The lowest loading level of a restaurant robot needs a loose, washable surface that keeps up to 10 kg of warm dishes from sliding when the robot brakes at 1.2 m/s². It lies on a flat aluminium hatch of 346 x 370 mm, with corners of R33 in front and R38 behind and slightly bowed sides, whose four screws are sunk flush and have to be reached for service; level with the hatch's top, the deck's sloping wall lies 7 mm outside its edge. One goes into each robot, 2,000 a year.

Braking at 1.2 m/s² asks for a friction of only 0.12, which silicone gives by itself, and it bears warm plates and washing. So the mat needs no glue, ribs or frame. It is simply laid in, and lifting it out bares the hatch's screws.

It is cut from 2 mm sheet on a steel-rule die, which suits a plain outline without holes. At 350 x 374 mm it reaches 2 mm past the hatch all round and hides the metal edge, yet stays 5 mm short of the deck's wall, so it lies flat and its soft edge can be picked up. The corners follow the hatch, at R35 in front and R40 behind.

CAD program (FreeCAD, mm):

```python
"""Deck mat."""

import math

import FreeCAD as App
import Part
from FreeCAD import Vector

SIDES = (1, -1)  # left, right
UP = Vector(0, 0, 1)
DECK_FRONT = -200
DECK_REAR = 204
MAT_T = 2


def outline(size, inset=0, y=0):
    """A rectangle with crowned sides and round corners, of tangent arcs; size may be a front and a rear half."""
    halves = size if len(size) == 2 else (size, size)
    edges = []
    for way, (a, b, r, side, end) in zip((-1, 1), halves):
        cx, cy, r = a - side - r, b - end - r, r - inset
        start, stop = 2 * math.atan(side / cy), math.pi / 2 - 2 * math.atan(end / cx)
        corner = [(cx + r * math.cos(t), y + way * (cy + r * math.sin(t))) for t in (start, (start + stop) / 2, stop)]
        # the side's arc leaves the middle along y and turns by start up to the corner
        crown = (cy + r * math.sin(start)) / math.sin(start)
        middle = (a - inset - crown * (1 - math.cos(start / 2)), y + way * crown * math.sin(start / 2))
        crowns, corners = [], []
        for s in SIDES[::way]:
            arc = [Vector(s * u, v, 0) for u, v in corner]
            crowns.append(Part.Arc(Vector(s * (a - inset), y, 0), Vector(s * middle[0], middle[1], 0), arc[0]).toShape())
            corners.append(Part.Arc(*arc).toShape())
        tips = Vector(corner[2][0], corner[2][1], 0), Vector(-corner[2][0], corner[2][1], 0)
        if end:
            tip = Part.Arc(tips[0], Vector(0, y + way * (b - inset), 0), tips[1]).toShape()
        else:
            tip = Part.LineSegment(*tips).toShape()
        # once around, from the middle of one side to the middle of the other
        edges += [crowns[0], corners[0], tip, corners[1], crowns[1]]
    return Part.Face(Part.Wire(edges))


def dish_outline():
    """The deck's sunken field, inside its rim."""
    return (190, -DECK_FRONT, 50, 7, 0), (190, DECK_REAR, 55, 5, 0)


result = outline(dish_outline(), 15).extrude(UP * MAT_T)
Part.show(result)
```
